- Keeps a spherical roller bearing from creeping out of the eye at the end of a spring balancer's rod.
- Datum: the bearing's middle plane. The bearing is 72 mm outside and 23 wide, and rests against a shoulder on its far side.
- The eye's bore is 71.97 mm and opens 25 mm from the datum. Nothing may stand out of it, as a fork cheek passes close by.
- A 45 mm spacer on the pin runs through the middle and turns slowly against the eye.
- The rod's 36 kN pull is radial and goes through the bearing; only small side forces come here.
- Grease inside, dust outside.
- Needed: 1,500 a year.

Only small side forces reach this piece, so a plain pressed ring will do, with no groove or screws in the eye. It is turned from C45 in two chuckings.

The outside is 72.05 mm, 0.08 over the bore, so friction holds it. From the bearing's face to the mouth of the eye there are 25 − 11.5 = 13.5 mm. The ring is 13 wide and ends 0.5 mm below the face.

The 45.4 mm bore leaves 0.2 mm all round the spacer. While the eye stays square the two do not rub, and the long narrow gap holds grease in and slows dust. The wall of 13.3 mm covers the bearing's outer ring fully. Chamfers of 0.5 mm start it straight in the press.

The model, in FreeCAD:

```python
"""Eye ring. Z = 0 is its face against the bearing, 11.5 mm from the bearing's middle plane; Z points out to the mouth of the eye."""

import FreeCAD as App
import Part
from FreeCAD import Vector

edge = 0.5
d = 72.05
end = 13
bore = 45.4

piece = Part.makeCylinder(d / 2, end).cut(Part.makeCylinder(bore / 2, end))

# chamfered at both ends and at the mouths of its bore
rims = [e for e in piece.Edges if isinstance(e.Curve, Part.Circle)]

result = piece.makeChamfer(edge, rims)
Part.show(result)
```
